Up to twenty suction nozzles stand in a block. A slider on top must hold them back while a spindle pulls away, and let them go when it moves aside.

From the middle of the block's top, and from the wall behind it:
- The rows lie 11 and 29 mm from the wall, ten nozzles each at 15 mm pitch.
- A nozzle has a 9.8 mm disc, its top 0.5 mm below the block's top, and a 4.8 mm shank above. The spindle's holder comes down to 2.5 mm above the block.
- Guide screws, 5 mm across with 1.7 mm under the head, stand 82 mm left and right, 20 mm from the wall.
- A cylinder rod with an M3 thread ends 112 mm to the right, 14 mm from the wall and 20 mm below the top. It pushes left by 7.5 mm.
- The block is 200 x 40 mm. A camera stands 108 mm to the left.
- Pull: 24 N a nozzle.
- 600 a year.

The stroke is half the nozzle pitch, and that suggests keyholes. At rest a 10.4 mm hole lies over each disc and lets it pass. After 7.5 mm a 5.5 mm slot lies there instead: the shank fits, the disc does not. The slots run from hole to hole, and the sheet on both sides of them does the holding.

A flat sheet is too weak for that: only the guide screws, 164 mm apart, hold it down, so 24 N on one nozzle near the middle bows it up 2 to 3 mm and brings it to its yield of about 205 MPa, and ten nozzles at once mean some 1250 MPa. So both long edges are folded up to 8 mm above the block, and a stainless bar 4 mm wide and 6 mm high is welded on midway between the rows, from 68 mm left to 76 mm right of the middle.

A row of ten pulls with 240 N, half of it on the folded edge and half on the strip with the bar. The edge is the weaker: 120 N, spread over 135 mm of the 164 mm span, bends it with 2900 N mm. At its narrowest it has 79 mm4 and 18 mm3, which makes about 0.5 mm of bow and 160 MPa. The strip with the bar bows half as much.

The head's cameras, which pass 12 mm above the block, clear the edges by 4 mm. The bar stands 7 mm and the edges 7.5 mm from a nozzle's axis; the holder and its clip reach less than 6 mm.

The holes end less than 1 mm from the folds, so the keyholes are cut after the edges are folded, from the flat underside, and before the tab is bent down; cut first, they would be pulled out of shape. Short welds hold the bar, and the sheet is trued flat afterwards, as it has little play on the block.

The space between block and holder is 2.5 mm. Stainless sheet of 1.5 mm leaves 1 mm under the holder and 0.2 mm of play under the guide screws' heads. It needs no coating that could flake onto nozzles.

At the right end the folded edges stop short, and the sheet bends down into a tab, 28.5 mm wide, with a 3.4 mm hole for the rod's screw. Two slots, 12.7 x 5.2 mm, run on the guide screws. The plate is 36 mm wide, and its left end stays 4.5 mm short of the camera at full stroke.

CAD program (CadQuery, mm):

```python
"""Changer shutter. Keyholes: a stroke of half a pitch locks the parked nozzles down."""

import cadquery as cq

SIDES = (-1, 1)


def both(points):
    """The points and their mirror images, left and right."""
    return [(side * u, v) for u, v in points for side in SIDES]


def row(count, pitch, middle=0):
    return [middle + pitch * (k - (count - 1) / 2) for k in range(count)]


CLEAR = {2: 2.4, 3: 3.4, 4: 4.5, 5: 5.5, 6: 6.6, 8: 9, 10: 11}
SPINDLES = row(10, 15)
NOZZLE_DISC = 9.8
THIN = 1.5
STOPPER_STROKE = 7.5
STOPPER_ROD_Y = 14
CHANGER = (200, 40, 20)
CHANGER_ROWS = (-11, -29)
CHANGER_POCKETS = [(x, y) for x in SPINDLES for y in CHANGER_ROWS]
SHUTTER_PINS, SHUTTER_TAB, SHUTTER_ROD_Z = both([(82, -20)]), 112, -20
SHUTTER_EDGE, SHUTTER_BAR = 8, (-68, 76, 4, 6)  # height of the folded edges; the bar's two ends, width and height

long, deep, _ = CHANGER
left, right, wide, high = SHUTTER_BAR
start = 4 - long / 2
front, back = 2 - deep, -2
inset = 2.5 * THIN  # leaves the corners open between the folded edges and the tab
bend = 2 * THIN  # outside radius of the folds; the inside radius is THIN

# the sheet with the tab folded down at its end
tab = (
    cq.Workplane("XZ", origin=(0, back - inset, 0))
    .moveTo(start, 0)
    .lineTo(SHUTTER_TAB - bend, 0)
    .tangentArcPoint((THIN, -THIN))
    .lineTo(SHUTTER_TAB - THIN, SHUTTER_ROD_Z - 7)
    .lineTo(SHUTTER_TAB, SHUTTER_ROD_Z - 7)
    .lineTo(SHUTTER_TAB, -THIN)
    .tangentArcPoint((-bend, bend))
    .lineTo(start, THIN)
    .close()
    .extrude(back - front - 2 * inset)
)

# the sheet with its long edges folded up
tray = (
    cq.Workplane("YZ", origin=(start, 0, 0))
    .moveTo(front, SHUTTER_EDGE)
    .lineTo(front, bend)
    .tangentArcPoint((bend, -bend))
    .lineTo(back - bend, 0)
    .tangentArcPoint((bend, bend))
    .lineTo(back, SHUTTER_EDGE)
    .lineTo(back - THIN, SHUTTER_EDGE)
    .lineTo(back - THIN, bend)
    .tangentArcPoint((-THIN, -THIN))
    .lineTo(front + bend, THIN)
    .tangentArcPoint((-THIN, THIN))
    .lineTo(front + THIN, SHUTTER_EDGE)
    .close()
    .extrude(SHUTTER_TAB - inset - start)
)

# the bar, welded on between the rows
bar = (
    cq.Workplane("XY", origin=((left + right) / 2, -deep / 2, THIN))
    .rect(right - left, wide)
    .extrude(high)
)

# the keyholes are cut after the long edges are folded
result = (
    tray.union(tab)
    .union(bar)
    .copyWorkplane(cq.Workplane("XY"))
    .pushPoints(CHANGER_POCKETS)
    .circle((NOZZLE_DISC + 0.6) / 2)
    .cutBlind(THIN)
    .pushPoints([(x + 4.5, y) for x, y in CHANGER_POCKETS])
    .slot2D(12, 5.5)  # starts inside the round hole
    .cutBlind(THIN)
    .pushPoints([(x + STOPPER_STROKE / 2, y) for x, y in SHUTTER_PINS])
    .slot2D(5.2 + STOPPER_STROKE, 5.2)
    .cutBlind(THIN)
    .copyWorkplane(cq.Workplane("YZ", origin=(SHUTTER_TAB - THIN, 0, 0)))
    .pushPoints([(-STOPPER_ROD_Y, SHUTTER_ROD_Z)])
    .circle(CLEAR[3] / 2)
    .cutBlind(THIN)
)
```
